Forty times a year we need the end skin that leads when our driverless tug travels. Heights are from the floor, widths from the middle of the end face.

The tug is 500 mm wide with R100 corners; the skin starts at 33 mm and ends under a cover plate whose underside is at 255 mm. Side covers take over 200 mm from the end. Frame walls lie 1 mm inside, with M4 nuts 165 mm from the end face, at 70 and 225 mm.

A safety scanner, 80 mm wide, looks out from a recess 260 x 96 mm outside, centred at 155 mm height. Its beam turns about a point 14.5 mm behind the end face and should see at least 160 degrees. Stop buttons go in both corners at 205 mm, 45 degrees round, and a brake button at 228 mm, 110 mm to one side; all are 22 mm types. A bumper is fixed at 43 mm with M4 screws at 0 and 120 mm either side; its lead is at 60 mm.

The scanner's view decides the opening. With the beam 14.5 mm behind the face, a window 250 mm wide lets it see 83 degrees to each side, 167 in all. That still leaves 25 mm of flat sheet before the corners start to curve. The window is 93 mm high, the inside of the recess, which is welded on behind and closes the hole.

I cut the skin from 1.5 mm DC01 and roll both corners to R100, so end and sides are one piece and no seam faces the direction of travel. It stops at 254.5 mm, half a millimetre under the cover plate, which caps it and sheds drips.

The buttons get 22.3 mm holes, the standard size for their type. Those in the corners are cut square to the curve. Fore-and-aft slots of 7 x 5 mm at the frame screws let the seam to the side covers be adjusted. Recess and skin are powder coated together.

CAD program (CadQuery, mm):

```python
"""Tail."""

import math
import cadquery as cq

WIDTH = 500
CORNER_R = 100
SKIN = 1.5
LENGTH = 900
SKIRT_Z = 33
TOP_Z = 258
SEAM, SEAM_GAP = 250, 1  # seams of the side covers, from the axle
COVER_T = 3
TAIL_Z = TOP_Z - COVER_T - 0.5  # the top cover caps the tail
NICHE_SIZE = (260, 96)
NICHE_Z = 155
SCAN_WINDOW = 250
TAIL_STOP_ANGLE = 45
TAIL_STOP_Z = 205
RELEASE_AT = (110, 228)
BUMPER_Z = 43
BUMPER_SCREWS, BUMPER_LEAD_X, BUMPER_LEAD_D = (-120, 0, 120), 60, 8
BUTTON_HOLE = 22.3
SHELL_SCREWS_Y, SHELL_SCREWS_Z = (230, 285), (70, 225)  # from the axle: side cover, nose or tail


def wrap(top):
    """An end of the shell: its outer face lies on y = 0, its sides run to +y, and z is the height above the floor."""
    long = LENGTH / 2 - SEAM - SEAM_GAP / 2
    screws = [(LENGTH / 2 - SHELL_SCREWS_Y[1], z) for z in SHELL_SCREWS_Z]
    inside = (
        cq.Workplane("XY", origin=(0, SKIN, SKIRT_Z))
        .box(WIDTH - 2 * SKIN, long - SKIN, top - SKIRT_Z, centered=(True, False, False))
        .edges("|Z and <Y")
        .fillet(CORNER_R - SKIN)
    )
    end = (
        cq.Workplane("XY", origin=(0, 0, SKIRT_Z))
        .box(WIDTH, long, top - SKIRT_Z, centered=(True, False, False))
        .edges("|Z and <Y")
        .fillet(CORNER_R)
        .cut(inside)
    )
    slots = cq.Workplane("YZ").pushPoints(screws).slot2D(7, 5).extrude(WIDTH / 2, both=True)
    bumper_holes = cq.Workplane("XZ").pushPoints([(x, BUMPER_Z) for x in BUMPER_SCREWS]).circle(4.5 / 2).extrude(-SKIN)
    lead_hole = cq.Workplane("XZ").center(BUMPER_LEAD_X, BUMPER_Z).circle(BUMPER_LEAD_D / 2).extrude(-SKIN)  # the safety edge's lead
    return end.cut(slots).cut(bumper_holes).cut(lead_hole)


def corner_plane(side, angle, z):
    """A seat on the outside of a rolled corner, so many degrees round from the side."""
    way = cq.Vector(side * math.cos(math.radians(angle)), -math.sin(math.radians(angle)), 0)
    return cq.Plane(cq.Vector(side * (WIDTH / 2 - CORNER_R), CORNER_R, z) + way * CORNER_R, xDir=(0, 0, 1), normal=way)


window = (
    cq.Workplane("XZ", origin=(0, 0, NICHE_Z))
    .rect(SCAN_WINDOW, NICHE_SIZE[1] - 2 * SKIN)
    .extrude(-SKIN)
    .edges("|Y")
    .fillet(8)
)
release = cq.Workplane("XZ").center(*RELEASE_AT).circle(BUTTON_HOLE / 2).extrude(-SKIN)

tail = wrap(TAIL_Z).cut(window).cut(release)
for side in (-1, 1):
    seat = cq.Workplane(corner_plane(side, TAIL_STOP_ANGLE, TAIL_STOP_Z))
    tail = tail.cut(seat.workplane(offset=1).circle(BUTTON_HOLE / 2).extrude(-5))

result = tail
```
